Eight air channels at 8 bar and a 3.4 mm wire bundle pass from a fixed plate into a turning hollow shaft through this piece, 600 a year. With the underside of its head as datum, the shaft's 15 mm bore lies below and takes air at −6.3 mm and every 5.6 mm down to −45.5; X-rings 11.89 × 1.78 part the levels, and a slip ring with a 5 mm stub, 4 mm long, hangs at the bottom. Above, the head is centred in a 41 mm seat, 1.5 mm deep, and bears on the plate at 4.5 mm, where air arrives at x, y = ±10.75, ±13 and ±14.5, ±8, two M2.5 screws come down at x = ±10, a 3.1 mm hole, 3.5 mm deep, takes a 3 mm dowel at x, y = 0, 16, and a bearing below can push up with 1,500 N.

The bore leaves little wall, so every channel has to be a straight drilling. The shank is 14.8 mm, 0.1 mm clear all round, and 51.5 mm long. Nine seal grooves with an 11.8 mm root give each X-ring a gland of 1.6 mm, a 10% squeeze that keeps friction low.

Eight ducts run down on a 4 mm radius round the 4 mm wire bore. At 1.9 mm, and 1.8 mm further down, they leave about 1 mm to the seal grooves and to the wires. A 1.5 mm hole joins each to its air groove; these holes limit the flow, which is the price of eight channels in this bore.

In the 4.5 mm head, level drillings link the plate's ports to the ducts, and 2 mm balls close their ends. Each port has its own O-ring recess, and a dowel stops the head from going on turned round.

It is turned from 6061-T6, drilled in a jig and hard anodised.

The part in CadQuery (millimetres):

```python
"""Spindle."""

import math
import cadquery as cq

NZ = (0, 0, -1)
SIDES = (-1, 1)
LEAD_IN = 0.8  # the chamfers that seals slide over


def polar(r, angle):
    return r * math.cos(math.radians(angle)), r * math.sin(math.radians(angle))


BODY_H = 55
SPINDLE_BALL = 2  # balls that close the drillings
SPINDLE_BALL_SEAT = (SPINDLE_BALL - 0.05, 1.5 * SPINDLE_BALL)  # the reamed mouths that they are pressed into
SMALL_BEARING_OUTSIDE = 41
BIG_JOURNAL_Z = 5
PINION_BORE = 15
MESH_Z = BIG_JOURNAL_Z + BODY_H / 2
CHANNELS = 8
CHANNEL_ANGLES = [(k + 0.5) * 360 / CHANNELS for k in range(CHANNELS)]
LEVEL_0, LEVEL_PITCH = 13, 5.6
LEVELS = [LEVEL_0 + k * LEVEL_PITCH for k in range(CHANNELS)]
SPINDLE_D, SPINDLE_L, SPINDLE_BORE, SPINDLE_EDGE = 14.8, 51.5, 4, 0.3
SPINDLE_FLANGE_D, SPINDLE_FLANGE_H, SPINDLE_SINK = SMALL_BEARING_OUTSIDE - 0.04, 4.5, 1.5  # it is centred in the small bearing's seat
SPINDLE_SCREW_X = 10
SPINDLE_SCREW_TAP = 2.5
SPINDLE_DOWEL_AT = (0, 16)
SPINDLE_DOWEL_D = 3
SEAL_GROOVE_D = 11.8
SEAL_GROOVE_W = 2
AIR_GROOVE_D, AIR_GROOVE_W, TAP_OFF_D = 13.4, 1.8, 1.5
DUCT_R, DUCT_D, DUCT_PAST, FAN_Z = 4, 1.8, 1, 1.9  # a duct to each air groove, and a drilling in the flange to each duct
DUCT_MOUTH_D, DUCT_MOUTH_DEPTH = 1.9, 26.5
SLIP_SHAFT_D = 5
SLIP_SHAFT_L = 4
PORT_PITCH = 21.5
PORT_INNER = PORT_PITCH / 2
LONG_Y = 8
INNER_FEED, OUTER_FEED = (PORT_INNER, 13), (14.5, LONG_Y)  # where the channels go down to the spindle
PORT_RING_D = 5
PORT_RING_DEEP = 0.75
BLOCK_H = 22.5
BLOCK_GAP = 0.5
FLANGE_H = 16
BLOCK_Z = FLANGE_H
BODY_Z = BLOCK_Z + BLOCK_H + BLOCK_GAP + BODY_H / 2
PINION_Z = BODY_Z - MESH_Z
DISTRIBUTOR_Z = BODY_Z + BODY_H / 2
SPINDLE_Z = DISTRIBUTOR_Z - SPINDLE_SINK
SPINDLE_LEVELS = [PINION_Z + z - SPINDLE_Z for z in LEVELS]
SPINDLE_SEALS = [SPINDLE_LEVELS[0] + (k - 0.5) * LEVEL_PITCH for k in range(CHANNELS + 1)]


def turned(points):
    """The solid of a closed outline of (r, z) corners."""
    return cq.Workplane("XZ").polyline(points).close().revolve(360, (0, 0, 0), (0, 1, 0))


def drilled(at, along, d, depth, mouth=None, point=118):
    """A drilled hole with its point and its wider mouth (diameter, depth); it starts outside the face."""
    tip = depth + d / 2 / math.tan(math.radians(point / 2))
    if mouth:
        start = [(mouth[0] / 2, -1), (mouth[0] / 2, mouth[1]), (d / 2, mouth[1])]
    else:
        start = [(d / 2, -1)]
    tool = turned([(0, -1), *start, (d / 2, depth), (0, tip)])
    return tool.val().moved(cq.Plane(cq.Vector(at), None, cq.Vector(along)).location)


def spindle_feed(angle):
    """Where the channel at that angle comes down from the distributor plate."""
    x, y = polar(1, angle)
    feed = OUTER_FEED if abs(x) > abs(y) else INNER_FEED
    return math.copysign(feed[0], x), math.copysign(feed[1], y)


def fan_drilling(duct, feed):
    """From the flange's rim, under that feed, to its duct."""
    start = cq.Vector(*duct, 0)
    out = (cq.Vector(*feed, 0) - start).normalized()
    length = math.sqrt((SPINDLE_FLANGE_D / 2) ** 2 - start.cross(out).z ** 2) - start.dot(out)
    at = start + out * length + cq.Vector(0, 0, FAN_Z)
    return drilled(at, out * -1, DUCT_MOUTH_D, length, SPINDLE_BALL_SEAT)


DUCTS = [polar(DUCT_R, angle) for angle in CHANNEL_ANGLES]
SPINDLE_FEEDS = [spindle_feed(angle) for angle in CHANNEL_ANGLES]
SPINDLE_SCREWS = [(side * SPINDLE_SCREW_X, 0) for side in SIDES]
SPINDLE_GROOVES = [(root, z - w / 2, w) for root, zs, w in ((SEAL_GROOVE_D, SPINDLE_SEALS, SEAL_GROOVE_W), (AIR_GROOVE_D, SPINDLE_LEVELS, AIR_GROOVE_W)) for z in zs]
FEED_DROP_D, FEED_DROP_DEPTH = 2, SPINDLE_FLANGE_H - FAN_Z - 0.2
SLIP_SOCKET_D, SPINDLE_DOWEL_PRESS = SLIP_SHAFT_D + 0.1, SPINDLE_DOWEL_D - 0.03

# shaft, flange, bore and slip shaft socket
spindle = turned([
    (SLIP_SOCKET_D / 2, -SPINDLE_L),
    (SPINDLE_D / 2 - LEAD_IN, -SPINDLE_L),
    (SPINDLE_D / 2, -SPINDLE_L + LEAD_IN),
    (SPINDLE_D / 2, 0),
    (SPINDLE_FLANGE_D / 2 - SPINDLE_EDGE, 0),
    (SPINDLE_FLANGE_D / 2, SPINDLE_EDGE),
    (SPINDLE_FLANGE_D / 2, SPINDLE_FLANGE_H - SPINDLE_EDGE),
    (SPINDLE_FLANGE_D / 2 - SPINDLE_EDGE, SPINDLE_FLANGE_H),
    (SPINDLE_BORE / 2 + SPINDLE_EDGE, SPINDLE_FLANGE_H),
    (SPINDLE_BORE / 2, SPINDLE_FLANGE_H - SPINDLE_EDGE),
    (SPINDLE_BORE / 2, -SPINDLE_L + SLIP_SHAFT_L),
    (SLIP_SOCKET_D / 2, -SPINDLE_L + SLIP_SHAFT_L),
])

for root, z, width in SPINDLE_GROOVES:
    spindle = spindle.cut(
        cq.Workplane("XY", origin=(0, 0, z)).circle((PINION_BORE + 1) / 2).circle(root / 2).extrude(width)
    )

# ducts, in two steps: from the face, and on from there with the finer drill
for (x, y), z in zip(DUCTS, SPINDLE_LEVELS):
    depth = SPINDLE_FLANGE_H - z + DUCT_PAST
    spindle = spindle.cut(
        drilled((x, y, SPINDLE_FLANGE_H), NZ, DUCT_MOUTH_D, min(depth, DUCT_MOUTH_DEPTH), SPINDLE_BALL_SEAT)
    )
    if depth > DUCT_MOUTH_DEPTH:
        spindle = spindle.cut(
            drilled((x, y, SPINDLE_FLANGE_H - DUCT_MOUTH_DEPTH), NZ, DUCT_D, depth - DUCT_MOUTH_DEPTH)
        )

# from each air groove to its duct
for angle, z in zip(CHANNEL_ANGLES, SPINDLE_LEVELS):
    spindle = spindle.cut(
        drilled((*polar(AIR_GROOVE_D / 2, angle), z), (*polar(-1, angle), 0), TAP_OFF_D, AIR_GROOVE_D / 2 - DUCT_R)
    )

for duct, feed in zip(DUCTS, SPINDLE_FEEDS):
    spindle = spindle.cut(fan_drilling(duct, feed))

# port rings and the drops to the fan drillings
spindle = spindle.cut(
    cq.Workplane("XY", origin=(0, 0, SPINDLE_FLANGE_H))
    .pushPoints(SPINDLE_FEEDS)
    .circle(PORT_RING_D / 2)
    .extrude(-PORT_RING_DEEP)
)
for x, y in SPINDLE_FEEDS:
    spindle = spindle.cut(drilled((x, y, SPINDLE_FLANGE_H), NZ, FEED_DROP_D, FEED_DROP_DEPTH))

# screw and dowel holes
spindle = spindle.cut(
    cq.Workplane("XY").pushPoints(SPINDLE_SCREWS).circle(SPINDLE_SCREW_TAP / 2).extrude(SPINDLE_FLANGE_H)
)
spindle = spindle.cut(
    cq.Workplane("XY").pushPoints([SPINDLE_DOWEL_AT]).circle(SPINDLE_DOWEL_PRESS / 2).extrude(SPINDLE_FLANGE_H)
)

result = spindle
```
